- Locks a sliding bracket on a server rail when the bracket reaches its end position, and elsewhere drags enough to keep it where it is put.
- Datum: midway between two 4 mm collars on the bracket, 24 mm apart across the rail, which carry the part.
- Space: 0.7 mm between the bracket's web and the rail's web.
- In the end position, a window in the rail's 1.5 mm web runs from 3 to 15.2 mm ahead of the datum and is 12.4 mm wide.
- It must click in unaided, hold a 200 N forward pull on the bracket, and let go when a finger presses it from the far side of the web.
- Greased steel, dry rooms.
- 200,000 a year.

A 0.7 mm gap calls for a flat spring. I use hard 301 stainless strip, 0.5 mm thick.

A land 8 mm long and 32 mm across takes both collars. Its holes are 4.1 mm, to drop over them; at the collars' own 4 mm they would have no clearance. From it an arm 12 mm wide runs 11 mm forward and ends 15 mm from the datum, 0.2 mm short of the window's edge. The pull pushes the arm end-on against that edge: 200 N on 12 × 0.5 mm is only 33 MPa, but the push also bows the arm.

The free arm curves 0.8 mm away from the land. On the rail's web it is pressed back by 0.6 mm, which gives about 32 N for the drag. In the window it springs out by the same 0.6 mm, a little more than its own thickness. Pressing it back that far costs about 700 MPa at the root, hence the hard strip.

The bow sets both the thickness and the curve. Even a straight arm of 0.4 mm strip, free at its tip, buckles at about 250 N. If it starts 1.15 mm out of line, then without friction, and the edge is greased, its tip bows out through the far side of the window at about 115 N, which misses the 200 N pull. At 0.5 mm the arm's second moment of area is 12 × 0.5³ / 12 = 0.125 mm⁴, and straight it buckles at π² × 190,000 × 0.125 / (4 × 11²) = 484 N. Its tip starts only 0.8 mm out of line and leaves the window at 0.7 + 1.5 = 2.2 mm, so it holds 484 × (1 − 0.8 / 2.2), or about 300 N.

I ask the bracket's designer for collars 0.67 mm high instead of 0.57 mm, to flatten over this strip. Their heads then clear the rail's web by 0.1 mm.

It is blanked in a progressive die, curved on a multi-slide and stress relieved. The even curve spreads the bending over the arm.

The model, in CadQuery:

```python
"""Centre pawl. It drags on the web, and clicks into its window in the end position; pressed from inside the rail, it lets go.

Drawn as it sits, pressed back on the rail's web, with its tip 0.2 off the land. Form the arm to its free curve, 0.8 off the land, not to this one.
"""

from math import atan, cos, sin, tan
import cadquery as cq

T = 1.5
HEIGHT = 43
STAND_OFF = 0.7  # gap between the bracket's web and the rail's web
SHIM, SHIM_LAND = 0.5, 4  # thickness; flat each side of the eyelets
EYELET_BORE = 2.5
EYELET = EYELET_BORE + T
EYELET_HOLE = EYELET + 0.1  # drops over the eyelet
PAWL_Z = 12
PAWL_L = 11
PAWL_W = 12


def spring_radius(length):
    return 0.9 * length ** 2 / 2 / (STAND_OFF - SHIM)


z = PAWL_Z
length = PAWL_L
width = PAWL_W

# The bend is halfway along the arm, with the same radius on both faces of the strip
tip = SHIM_LAND + length
bend = SHIM_LAND + length / 2
slope = atan((STAND_OFF - SHIM) / (length / 2))
tangent = spring_radius(length) * tan(slope / 2)
run, drop = tangent * cos(slope), tangent * sin(slope)
upper_bend = bend + SHIM * tan(slope / 2)

sheet = (
    cq.Workplane("XY")
    .moveTo(-SHIM_LAND, -SHIM)
    .lineTo(bend - tangent, -SHIM)
    .tangentArcPoint((bend + run, -SHIM - drop), relative=False)
    .lineTo(tip, -STAND_OFF)
    .lineTo(tip, -STAND_OFF + SHIM / cos(slope))
    .lineTo(upper_bend + run, -drop)
    .tangentArcPoint((upper_bend - tangent, 0), relative=False)
    .lineTo(-SHIM_LAND, 0)
    .close()
    .extrude(HEIGHT / 2, both=True)
)

# The outline of a flat spring: a land about x = 0 for the eyelets at z, and an arm toward +x
land = (
    cq.Workplane("XZ")
    .rect(2 * SHIM_LAND, 2 * (z + SHIM_LAND))
    .extrude(T)
    .edges("|Y")
    .fillet(1)
)
arm = (
    cq.Workplane("XZ")
    .center(tip / 2, 0)
    .rect(tip, width)
    .extrude(T)
    .edges("|Y and >X")
    .fillet(0.5)
)
eyelets = cq.Workplane("XZ").pushPoints([(0, z), (0, -z)]).circle(EYELET_HOLE / 2).extrude(T)

result = sheet.intersect(land.union(arm).cut(eyelets))
```
